A round gripper body is closed from below by this plate, which must keep out splashes. The datum is the centre of its underside.

The housing's bore is 137.3 mm at a height of 4.5 mm, and an O-ring of 130 mm bore and 2 mm cord is to seal there. A frame that reaches 64.2 mm from the axis rests on the plate at a height of 2.5 mm. Two finger holders with face seals are pulled against the underside by M3 screws at x ±9.5 and ±46.5, y ±16.5, tightened to 0.3 N m. Their 3 mm dowels pass through at the same x, y 0, and locate them on the plate. Cords leaning 10° come through at x ±21.6 and ±34.8, the outer ones in guides 3 mm across that reach about 1 mm into the plate. M3 countersunk screws of the sealing kind, with an O-ring let into the head's cone, enter from below at radius 59.5 mm, at 47, 150, 227 and 340° anticlockwise from −y. The yearly number is 300.

Acetal takes up little water, so the seal's fit stays true, and it mills cleanly. At 300 a year sheet and a mill do the job without a mould.

The plate is 136.8 mm across, 0.25 mm clear of the housing all round. The groove's floor is 134.1 mm across, which stretches the ring by 3% and leaves 1.6 mm for its 2 mm cord, a squeeze of 20%.

The groove needs height, but the frame sits at 2.5 mm. So the rim is 7.5 mm high, and a dish 130.5 mm across is sunk to a 2.5 mm floor. That leaves 1.8 mm behind the groove and clears the frame.

The underside stays flat for the holders' seals. Screw holes are 3.4 mm. Dowel holes are 3.2 mm, so the dowels place each holder to within 0.1 mm. The cords' holes are 5.2 mm, because cords and guides lean. Four countersinks are cut from below in a jig.

CAD program (build123d, mm):

```python
"""Bottom plate."""

import math
from build123d import *

POST_R, POST_ANGLES = 59.5, (47, 150, 227, 340)  # the countersunk screws; uneven, so that the plate goes on one way only
PLATE_D, PLATE_T, PLATE_LEAD_IN = 136.8, 7.5, 0.5
PLATE_SEAL_D = 134.1
PLATE_GROOVE_W = 2.7
PLATE_SEAL_Z = 4.5
PLATE_FLOOR, PLATE_DISH_D = 2.5, 130.5
PLATE_TUBE_HOLE, PLATE_DOWEL_HOLE = 5.2, 3.2
SPLAY, ROOT_X, ROOT_DROP = 10, 31.2, 15.5
HOLDER_SCREW_X, HOLDER_SCREW_Y = (9.5, 46.5), 16.5  # from the gripper's axis
CORD_X = 6.5
M3_CLEAR = 3.4
M3_SINK = 6.72
SIN, COS, TAN = (f(math.radians(SPLAY)) for f in (math.sin, math.cos, math.tan))
HOLDER_SCREWS = [(x, y) for x in HOLDER_SCREW_X for y in (-HOLDER_SCREW_Y, HOLDER_SCREW_Y)]
HOLDER_DOWELS = [(x, 0) for x in HOLDER_SCREW_X]
CORD_XS = (-CORD_X, CORD_X)  # closing, opening
TUBE_HOLES = [(ROOT_X + x / COS - (ROOT_DROP + PLATE_FLOOR / 2) * TAN, 0) for x in CORD_XS]
FLIP = Rot(180, 0, 0)


def polar(r, angle):
    return r * math.sin(math.radians(angle)), -r * math.cos(math.radians(angle))


def both_sides(points):
    return [(s * x, s * y) for s in (-1, 1) for x, y in points]


POSTS = [polar(POST_R, a) for a in POST_ANGLES]

r, dish, groove = PLATE_D / 2, PLATE_DISH_D / 2, (PLATE_SEAL_Z - PLATE_GROOVE_W / 2, PLATE_SEAL_Z + PLATE_GROOVE_W / 2)
with BuildPart() as plate:
    with BuildSketch(Plane.XZ):
        Polygon((0, 0), (r, 0), (r, groove[0]), (PLATE_SEAL_D / 2, groove[0]), (PLATE_SEAL_D / 2, groove[1]), (r, groove[1]),
                (r, PLATE_T - PLATE_LEAD_IN), (r - PLATE_LEAD_IN, PLATE_T), (dish, PLATE_T), (dish, PLATE_FLOOR), (0, PLATE_FLOOR), align=None)
    revolve(axis=Axis.Z)
    for places, d in ((HOLDER_SCREWS, M3_CLEAR), (HOLDER_DOWELS, PLATE_DOWEL_HOLE), (TUBE_HOLES, PLATE_TUBE_HOLE)):
        with Locations(both_sides(places)):
            Hole(d / 2)
    with Locations([Pos(x, y) * FLIP for x, y in POSTS]):
        CounterSinkHole(M3_CLEAR / 2, M3_SINK / 2, PLATE_FLOOR, 90)

result = plate.part
```
